Everything in a robot's sanding head hangs from this plate. Datum is its upper face, on the neck's axis.

Above sits a spacer 70 mm across, with a pilot 32 mm across and 3 mm long. The sanding motor's leads run up through the plate's middle and the spacer's bore, 26 mm across. Four M5 × 30 screws come from below at radius 27, at 0, 90, 205 and 270°; they must pass 15 mm of spacer and then reach at least 10 mm into the ring beyond. A hose spigot, 30 mm across, is pressed in 79 mm along x. Below, three guide rods with M5 threads stand at radius 38, at 60, 180 and 300°, each located by a sleeve with a pilot 12 mm across and 2 mm long. A plastic shell, a drum 114 mm across with a duct 52 mm wide that ends round about the spigot, closes against the underside. It hangs on four M3 studs at radius 49.8, at 45° and every 90° on.

The disc, 104 mm below, presses with 50 N and drags with 30 N. 500 a year, in sanding dust.

The plate is flat, not round, and carries bores that must stand square and in exact places. I mill it from 6061, with all seats cut from the underside in one clamping, then turn it over and face it.

Its outline follows the shell: a 57 mm radius for the drum and a 26 mm radius round the spigot. Where they meet, the plate has 10 mm fillets, which stand out about 1.4 mm over the shell's tighter corners. The shell therefore closes without an extra lid.

Thickness is 9 mm. Above each sleeve's 2 mm seat, 7 mm of M5 thread remain for the guide rod. The neck screws' heads sink 5.2 mm, which hides them from the moving parts below and leaves 3.8 mm under each head. A 30 mm screw then reaches 11.2 mm into the ring above.

The rods' alignment decides whether the head slides freely. So the sleeves' seats locate them, and the threads only pull. The M3 threads go through.

CAD program (FreeCAD, mm):

```python
"""Top plate."""

import FreeCAD as App
import Part
from FreeCAD import Vector
from math import cos, radians, sin, sqrt

LEAD_IN = 0.5
CLEARANCE = {2.5: 2.9, 3: 3.4, 4: 4.5, 5: 5.5, 6: 6.6, 8: 9}
CAP_HEAD = {2: 3.8, 2.5: 4.5, 3: 5.5, 4: 7, 5: 8.5, 6: 10, 8: 13}
TOP_PLATE = 9
NECK_BORE_R = 16
NECK_SCREW_R = 27
NECK_SCREW_ANGLES = (0, 90, 205, 270)
SHELL_R = 57
DUCT_X = 79
DUCT_R = 26
SHELL_PILLAR_R = 49.8
GUIDE_R = 38
SLEEVE_PILOT_R = 6
SLEEVE_PILOT = 2
SPIGOT_SEAT_R = 15


def polar(r, angle, z=0):
    return Vector(r * cos(radians(angle)), r * sin(radians(angle)), z)


def angles(count, start=0):
    return [start + 360 * k / count for k in range(count)]


def circle_of(count, r, z, start=0):
    return [polar(r, a, z) for a in angles(count, start)]


def tapped(at, size, deep):
    return Part.makeCylinder(size / 2, deep + 1, at - Vector(0, 0, 0.5))


def passage(at, size, thickness, counterbore):
    """A counterbored clearance hole for a screw."""
    below = at - Vector(0, 0, 0.5)
    hole = Part.makeCylinder(CLEARANCE[size] / 2, thickness + 1, below)
    head = Part.makeCylinder((CAP_HEAD[size] + 1) / 2, counterbore + 0.5, below)
    return hole.fuse(head)


def neck_screws(z):
    return [polar(NECK_SCREW_R, a, z) for a in NECK_SCREW_ANGLES]


def top_plate_plan():
    fillet = 10
    y = DUCT_R + fillet
    centre = Vector(sqrt((SHELL_R + fillet) ** 2 - y ** 2), y, 0)
    on_shell = centre * (SHELL_R / (SHELL_R + fillet))
    on_duct = Vector(centre.x, DUCT_R, 0)
    inward = (on_shell - centre) + (on_duct - centre)
    middle = centre + inward * (fillet / inward.Length)
    duct_end = Vector(DUCT_X, DUCT_R, 0)

    def opposite(p):
        return Vector(p.x, -p.y, 0)

    edges = [
        Part.Arc(on_shell, Vector(-SHELL_R, 0, 0), opposite(on_shell)),
        Part.Arc(opposite(on_shell), opposite(middle), opposite(on_duct)),
        Part.LineSegment(opposite(on_duct), opposite(duct_end)),
        Part.Arc(opposite(duct_end), Vector(DUCT_X + DUCT_R, 0, 0), duct_end),
        Part.LineSegment(duct_end, on_duct),
        Part.Arc(on_duct, middle, on_shell),
    ]
    return Part.Face(Part.Wire([e.toShape() for e in edges]))


def guides(z):
    return circle_of(3, GUIDE_R, z, 60)


def top_plate_holes():
    z = -TOP_PLATE
    return ([passage(p, 5, TOP_PLATE, counterbore=5.2) for p in neck_screws(z)]
            + [tapped(p, 5, TOP_PLATE - SLEEVE_PILOT) for p in guides(z + SLEEVE_PILOT)]
            + [tapped(p, 3, TOP_PLATE) for p in circle_of(4, SHELL_PILLAR_R, z, 45)])


def top_plate_bores():
    return [(0, NECK_BORE_R), (DUCT_X, SPIGOT_SEAT_R)]


plate = top_plate_plan().extrude(Vector(0, 0, -TOP_PLATE))
for x, r in top_plate_bores():
    plate = plate.cut(Part.makeCylinder(r, TOP_PLATE + 2, Vector(x, 0, -TOP_PLATE - 1)))

rims = [e for e in plate.Edges
        if abs(e.CenterOfMass.z) < 1e-4 or abs(e.CenterOfMass.z + TOP_PLATE) < 1e-4]
plate = plate.makeChamfer(LEAD_IN, rims)

for p in guides(-TOP_PLATE):  # the stop sleeves' seats
    plate = plate.cut(Part.makeCylinder(SLEEVE_PILOT_R, SLEEVE_PILOT, p))
for hole in top_plate_holes():
    plate = plate.cut(hole)

result = plate
Part.show(result)
```
